A webbing sling hangs a glass lifter from its crane hook. At the lower end the sling passes round a steel pin; this part goes between the two, so that the webbing bends gently and isn't chafed.

- Pin: 20 mm diameter, held between two links that stand 72 mm apart.
- Sling: 46 mm wide, 3 mm thick, rated 1 t.
- Pull: 8.7 kN, and twice that in the proof test.
- The lifter swings, so the part must turn on its pin without grease, in rain and grit.
- The webbing has to stay central and must not rub on the links.
- 200 a year.

Acetal slides on steel without grease, takes up little water and is kind to webbing. At 200 a year the roller is turned from bar.

It is 71 mm long, which leaves 1 mm between the links. The bore is 20.5 mm, so it turns freely on the pin.

The middle is a 30 mm cylinder, 48 mm long, which gives the 46 mm sling 1 mm a side. From there the surface rises in a cone to 36 mm rims. A sling that wanders climbs the slope and is led back, and its edge meets no sharp step. The rims are 2 mm wide.

Over the 48 mm under the sling, 8.7 kN presses on the pin with 8.7 kN / (20 × 48 mm) = 9 MPa. The proof test doubles that to 18 MPa, which acetal bears. The wall there is 4.75 mm thick.

The model, in OpenSCAD:

```openscad
// Sling roller.

$fn = 96;

LINK_GAP = 72;
LINK_HOLE = 20.5;
ROLLER_D = 30;
ROLLER_RIM_D = 36;
SLING_W = 46;

ROLLER_L = LINK_GAP - 1;
ROLLER_FLAT = SLING_W + 2;

bore = LINK_HOLE / 2;
end = ROLLER_L / 2;
flat = ROLLER_FLAT / 2;

// Half of a round piece, by its (radius, height) corners.
module half_section(corners) {
    polygon(corners);
}

module roller() {
    rotate_extrude()
        half_section([
            [bore, -end],
            [ROLLER_RIM_D / 2, -end],
            [ROLLER_RIM_D / 2, 2 - end],
            [ROLLER_D / 2, -flat],
            [ROLLER_D / 2, flat],
            [ROLLER_RIM_D / 2, end - 2],
            [ROLLER_RIM_D / 2, end],
            [bore, end]
        ]);
}

roller();
```
